We need the housing of a bench carousel: it hides a steel ballast and sheathes the upright spindle. Heights are from the bottom cover's lowest face, radii from the spindle's axis.

- Spindle: 14 mm, with a shoulder and a 16 mm washer at 256.5. The housing steadies itself on it near the top and must never push the washer, at 4 to 40 °C.
- Ballast: flat top at 20.5, out to 32 mm towards three lobes 120° apart. The lobes then fall at 14° and end 77 mm out, 21 mm wide. A slot 10 mm wide runs 13.5 mm in from each lobe's end and clears the cover's tower and screw. A 40 mm disc stands on it up to 28.5. When lifted, the ballast must pick the housing up.
- Cover: three tips of 12.6 mm radius centred 76 mm out, waisted to 38.6 between them. It is 2 mm thick and arched: its underside is flat at 10.5 out to 32 mm towards each tip, then falls at 14° to 0 at 75 mm. At 68 mm radius its towers end at height 6, and 2.9 mm thread-forming screws stand 7.9 mm out of them.

It is wiped with ethanol and bleach, and drips must run off. 5,000 a year.

Ethanol, bleach and a shape that is all shell point to injection-moulded polypropylene. Base and column are one piece with 2.5 mm walls, so there is no seam to hold drips, and the base's 16° slope drains outward.

The column tapers from 31 mm at its foot to 19 mm at the top, which gives the long core its draft. Only the top 8 mm or so guides the spindle, in a 14.3 mm hole that also pilots the core in the mould. The column ends at 254. Polypropylene outgrows the steel by about 0.6 mm from 20 to 40 °C, so the 2.5 mm under the washer never closes.

Three ribs, 9 × 1.3 mm at 27 mm radius, come down to the ballast's flat top, and the ballast lifts the housing by them. Three 6 mm bosses meet the cover's towers, with 2.3 mm pilots 8.4 mm deep for the screws. A rebate leaves 1.2 mm of skirt round the cover and hides its edge.

CAD program (CadQuery, mm):

```python
"""Stand."""

import math
import cadquery as cq

WALL = 2.5
DRAFT = 1
CORE_DRAFT = 0.5
INNER_ROUND = 0.7
LOBES = 3
LOBE_R, TIP_R, WAIST_R = 76, 14, 40
SKIRT_H, BASE_SLOPE, BASE_ROUND = 14, 16, 2
COLUMN_H, COLUMN_D, COLUMN_FOOT_R, COLUMN_BLEND = 254, 19, 15.5, 20
GUIDE_PLAY = 0.3
BOSS_R, BOSS_D, BOSS_Z, PILOT_D, PILOT_DEPTH = 68, 6, 6, 2.3, 8.4  # screw bosses
STAY_R, STAY_L, STAY_T = 27, 9, 1.3  # ribs that hold the ballast down
SKIRT_LAP = 1.2  # what the cover's rebate leaves of the skirt
SPINDLE_D = 14
PLATE_T = 8
KNEE_R = 32
BEND = 14
BEND_R = 8
COVER_T = 2
ARCH_H = 10.5
BALLAST_Z = ARCH_H + COVER_T
DISC_Z = BALLAST_Z + PLATE_T
GUIDE_D = SPINDLE_D + GUIDE_PLAY


def tan(degrees):
    return math.tan(math.radians(degrees))


def turned(p, degrees):
    """Point p, turned about the z axis."""
    c, s = math.cos(math.radians(degrees)), math.sin(math.radians(degrees))
    return cq.Vector(p.x * c - p.y * s, p.x * s + p.y * c)


def base_top(r, under=0):
    """Height of the base's cone at radius r, or of a cone that lies so far under it."""
    return SKIRT_H + (LOBE_R - r) * tan(BASE_SLOPE) - under * math.hypot(1, tan(BASE_SLOPE))


def lobed_plan(lobe_r, tip_r, waist_r):
    """Three round tips, joined by hollow arcs that touch them."""
    side_r = (lobe_r**2 - lobe_r * waist_r + waist_r**2 - tip_r**2) / (lobe_r + 2 * tip_r - 2 * waist_r)
    tip, half = cq.Vector(lobe_r, 0), 180 / LOBES
    left = tip + (turned(cq.Vector(waist_r + side_r, 0), half) - tip).normalized() * tip_r
    right = cq.Vector(left.x, -left.y)
    points = [cq.Vector(lobe_r + tip_r, 0), left, turned(cq.Vector(waist_r, 0), half), turned(right, 2 * half)]
    plan = cq.Workplane("XY").moveTo(right.x, right.y)
    for k in range(LOBES):
        lobe = [turned(p, 2 * half * k) for p in points]
        plan = plan.threePointArc(*lobe[:2]).threePointArc(*lobe[2:])
    return plan.close()


def stand_body(inset):
    """Base and column as a solid, inset from their outer faces."""
    rim, foot_r = LOBE_R + 2 * TIP_R, COLUMN_FOOT_R - inset
    foot = (foot_r, base_top(foot_r, inset))
    profile = (
        cq.Sketch()
        .polygon([(0, 0), (rim, 0), (rim, base_top(rim, inset)), foot, (COLUMN_D / 2 - inset, COLUMN_H), (0, COLUMN_H), (0, 0)])
        .vertices(cq.selectors.NearestToPointSelector((*foot, 0)))
        .fillet(COLUMN_BLEND + inset)
    )
    return (
        cq.Workplane("XZ")
        .placeSketch(profile)
        .revolve(360, (0, 0, 0), (0, 1, 0))
        .intersect(lobed_plan(LOBE_R, TIP_R - inset, WAIST_R - inset).extrude(COLUMN_H, taper=DRAFT))
        .edges()
        .filter(lambda e: e.geomType() == "BSPLINE" and e.BoundingBox().zmin > 1)
        .fillet(INNER_ROUND if inset else BASE_ROUND)
    )


def under_cover(level):
    """All that lies under the base cover, or under a face so far above its underside: a flat middle, and three slopes down to flat tips."""
    knee = KNEE_R + (BEND_R - COVER_T + level) * tan(BEND / 2)
    across = 2 / math.cos(math.pi / LOBES)  # diameter over corners, per radius to a flat
    arch = (
        cq.Workplane("XY", origin=(0, 0, level))
        .polygon(LOBES, across * (knee + ARCH_H / tan(BEND)))
        .workplane(offset=ARCH_H)
        .polygon(LOBES, across * knee)
        .loft()
        .rotate((0, 0, 0), (0, 0, 1), 180 / LOBES)
        .edges(">Z")
        .fillet(BEND_R - COVER_T + level)
    )
    return arch.union(cq.Workplane("XY", origin=(0, 0, level)).circle(3 * LOBE_R).extrude(-SKIRT_H))


def cover_outline(inset):
    """The skirt's outline, inset, as a drafted solid that reaches up to the cover's inner face."""
    outline = lobed_plan(LOBE_R, TIP_R - inset, WAIST_R - inset).extrude(SKIRT_H, taper=DRAFT)
    return outline.intersect(under_cover(COVER_T))


bosses = (
    cq.Workplane("XY", origin=(0, 0, BOSS_Z))
    .polarArray(BOSS_R, 0, 360, LOBES)
    .circle(BOSS_D / 2)
    .extrude(SKIRT_H, taper=-CORE_DRAFT)
)
stays = (
    cq.Workplane("XY", origin=(0, 0, DISC_Z))
    .polarArray(STAY_R, 0, 360, LOBES)
    .rect(STAY_L, STAY_T)
    .extrude(SKIRT_H, taper=-CORE_DRAFT)
)
pilots = (
    cq.Workplane("XY", origin=(0, 0, BOSS_Z))
    .polarArray(BOSS_R, 0, 360, LOBES)
    .circle(PILOT_D / 2)
    .extrude(PILOT_DEPTH, taper=CORE_DRAFT)
)

room = (  # open below, with three bosses, three ribs and the spindle's guide
    stand_body(WALL)
    .union(cq.Solid.makeCone(GUIDE_D / 2 + COLUMN_H * tan(CORE_DRAFT), GUIDE_D / 2, COLUMN_H))
    .cut(bosses)
    .cut(stays)
)
stand = (
    stand_body(0)
    .cut(cq.Solid.makeCone(LOBE_R, 0, LOBE_R * tan(BASE_SLOPE)))  # the arches
    .cut(room)
    .cut(cover_outline(SKIRT_LAP))
    .cut(pilots)
)

result = stand
```
